A small translucent teal inlay decorates the front of each shin on a toy robot, just above the foot. It carries no working load, but a child's fingernail must not lift it out.

The shin closes from both sides on its mid-plane. Measured from the ankle axis, y toward the foot and z to the front:
- the window in the shin's front is 5.8 mm wide at y = −7.5 and widens to 10 mm at y = 0.5;
- the shin's surface there rises from z = 10.4 to 11.8;
- inside, a bar about 4 × 1.5 mm crosses the shin between y = −12.7 and −8.7, at z = 4.6 to 6.8. It is made in two lengths that meet on the mid-plane.

The inlay should catch the light and lie level with the shin. Each toy has two, so 100,000 are needed a year.

With a bar inside and a shin that closes from both sides, the inlay can be locked in without a screw or glue. A keel 2.4 mm thick reaches from its underside to the bar and has a window 0.08 mm larger all round. As the shin closes, the two lengths of the bar enter this window and hold the inlay.

It is moulded in clear teal polycarbonate, which resists picking. The mould parts on the mid-plane, so keel, window and grooves all open along x and no slide is needed.

The visible face follows the window's taper with 0.1 mm of play a side and lies on the shin's slope. Three V grooves, 2 mm apart and 0.4 mm deep, run across it to catch the light.

The part in build123d (millimetres):

```python
"""Shin accent. The ankle axis lies at y = 103.5, z = 46.5, and the shin's mid-plane at x = 0."""

import math
from functools import cache
from build123d import *

DRAFT = 1
KEEL_HALF = 1.2
ACCENT, ACCENT_TAPER = [(96, 55.4), (96, 56.9), (103.7, 58.3), (104.2, 56.8)], ((2.8, 96), (4.9, 104))
ACCENT_KEEL, ACCENT_KEY = [(89.4, 49.6), (95.9, 50.6), (98.4, 56.1), (96.6, 55.8), (96, 55), (89.4, 53.8)], [(90.8, 51.1), (94.8, 51.7), (94.8, 53.3), (90.8, 52.6)]
ACCENT_GROOVES = [98, 100, 102]
ACCENT_HALF = 6
SIDE = Plane.YZ
FAR = 400


def outline(corners, inset=0.0):
    """A face through corners (u, v) or (u, v, radius), drawn in by inset."""
    if sum(a[0] * b[1] - b[0] * a[1] for a, b in zip(corners, [*corners[1:], corners[0]])) < 0:
        corners = corners[::-1]
    points, turns = [Vector(*c[:2]) for c in corners], []
    for k, point in enumerate(points):
        u, v = (point - points[k - 1]).normalized(), (points[(k + 1) % len(points)] - point).normalized()
        point += Vector(-u.Y - v.Y, u.X + v.X) * (inset / (1 + u.dot(v)))
        angle = math.atan2(u.cross(v).Z, u.dot(v))
        radius = corners[k][2] - math.copysign(1, angle) * inset if len(corners[k]) > 2 else 0
        if radius < 0.4:
            turns.append([point])
        else:
            run, sag = radius * math.tan(abs(angle) / 2), radius / math.cos(angle / 2) - radius
            turns.append([point - u * run, point + (v - u).normalized() * sag, point + v * run])
    edges = []
    for turn, following in zip(turns, [*turns[1:], turns[0]]):
        if len(turn) == 3:
            edges.append(Edge.make_three_point_arc(*turn))
        if (following[0] - turn[-1]).length > 1e-6:
            edges.append(Edge.make_line(turn[-1], following[0]))
    return Face(Wire(edges))


def pulled(sketch, start, end, plane=SIDE, draft=DRAFT, inset=0.0):
    """An outline extruded between two heights over a plane; it narrows by the draft, or widens if that is negative."""
    face = sketch if isinstance(sketch, Face) else outline(sketch, inset)
    base, way = plane.offset(start), plane.z_dir * math.copysign(1, end - start)
    solid = Solid.extrude(base * face, way * abs(end - start))
    flanks = [f for f in solid.faces() if abs(f.normal_at().dot(way)) < 0.5]
    return solid.draft(flanks, Plane(base.origin, z_dir=way), draft) if draft else solid


def beyond(plane):
    """All that lies on the positive side of a plane."""
    return Solid.make_box(2 * FAR, 2 * FAR, FAR, Plane(plane.from_local_coords((-FAR, -FAR, 0)), x_dir=plane.x_dir, z_dir=plane.z_dir))


def faceted(block, wall=0.0, plane=SIDE, start=0.0, draft=DRAFT):
    """A drafted extrusion with facets, each cut through three points; with a wall, the room inside it."""
    corners, height, facets = block
    solid = pulled(corners, start, height - wall, plane, draft, wall)
    for p, q, r in facets:
        normal = (Vector(q) - Vector(p)).cross(Vector(r) - Vector(p)).normalized()
        normal *= math.copysign(1, normal.dot(plane.z_dir))
        solid = solid.cut(beyond(Plane(Vector(p) - normal * wall, z_dir=normal)))
    return solid


def accent_taper(play):
    (x0, y0), (x1, y1) = ACCENT_TAPER
    return [((x0 + play, y0, 50), (x0 + play, y0, 60), (x1 + play, y1, 60))]


@cache
def make_shin_accent():
    (y0, z0), (y1, z1) = ACCENT[1:3]
    with BuildPart() as half:
        add(faceted((ACCENT, ACCENT_HALF, accent_taper(0))))
        add(pulled(ACCENT_KEEL, 0, KEEL_HALF, draft=0))
        add(pulled(ACCENT_KEY, 0, 2, draft=0, inset=-0.08), mode=Mode.SUBTRACT)
        for y in ACCENT_GROOVES:
            z = z0 + (z1 - z0) * (y - y0) / (y1 - y0)
            add(pulled([(y - 0.6, z + 0.2), (y, z - 0.4), (y + 0.6, z + 0.4)], 0, ACCENT_HALF, draft=-DRAFT), mode=Mode.SUBTRACT)
        add(half.part.mirror(SIDE))
    return half.part


result = make_shin_accent()
```
